We need the window over the flashing beacon on a drone's roof. The lamp sits on a circuit board 10 mm below the roof's outer face and must show upward through the part.

The roof has a round hole, 12.0 mm across, in the middle of a flat land 20.8 mm across. It is about 2 mm thick there. The part must centre itself in the hole and keep out rain and jets of water (IP55) for the aircraft's life, in sun and frost. It is never opened. Nothing stands above it, but keep it under 8 mm high so that it doesn't catch on covers. It carries no load beyond handling. We build 20,000 aircraft a year with one each.

Clear passage of light and knocks point to polycarbonate, tinted smoke so that the inside doesn't show. Plain polycarbonate yellows and turns brittle in the sun, so it must be a UV-stabilised grade for outdoor use. It is injection moulded.

A spigot 11.9 across and 2 deep drops into the 12.0 hole and centres the lens. Around it a flat flange, 20 across, rests on the land. That leaves a ring 4 mm wide for adhesive, which is both fastening and seal, so there are no screws and no gasket.

From below, a pocket about 9 across runs 4.6 deep, so the light passes 2.8 mm of plastic instead of a solid plug. The top rises 0.4 toward its middle and has a rounded edge, so water runs off. It stands 5.4 above the land. The flange is a solid ring about 5 mm thick, which cools slowly and may sink a little. I accept that on a smoked part for the sake of a plain bonding face.

The model, in build123d:

```python
"""Beacon lens."""

import math
from build123d import *

BEACON_D = 20
BEACON_HOLE = 12


def bends(corners):
    """Each corner with its radius, the ways in and out, and the angle that it turns."""
    points = [Vector(u, v) for u, v, _ in corners]
    for k, point in enumerate(points):
        a, b = (point - points[k - 1]).normalized(), (points[(k + 1) % len(points)] - point).normalized()
        yield point, corners[k][2], a, b, math.atan2(a.cross(b).Z, a.dot(b))


def outline(corners, at=Plane.XY, z=0):
    edges, ends = [], []
    for point, r, a, b, turn in bends(corners):
        back = r * math.tan(abs(turn) / 2)
        crown = point + (b - a).normalized() * (r / math.cos(turn / 2) - r) if r else None
        ends.append((point - a * back, crown, point + b * back))
    for (start, crown, end), following in zip(ends, ends[1:] + ends[:1]):
        if crown is not None:
            edges.append(Edge.make_three_point_arc(start, crown, end))
        edges.append(Edge.make_line(end, following[0]))
    return at.offset(z).location * Wire(edges)


def turned(corners, at=Plane.XY):
    """The outline (r, z, radius) revolved about the plane's normal."""
    corners = [(*c, 0)[:3] for c in corners]
    return at.location * Solid.revolve(Face(outline(corners, Plane.XZ)), 360, Axis.Z)


r = BEACON_HOLE / 2 - 0.05
with BuildPart() as lens:
    add(turned([(0, 2.6), (r - 1.4, 2.6, 1), (r - 1.2, -2), (r - 0.05, -2), (r, 0), (BEACON_D / 2, 0), (BEACON_D / 2 - 0.3, 5, 1.5), (0, 5.4)]))

result = lens.part
```
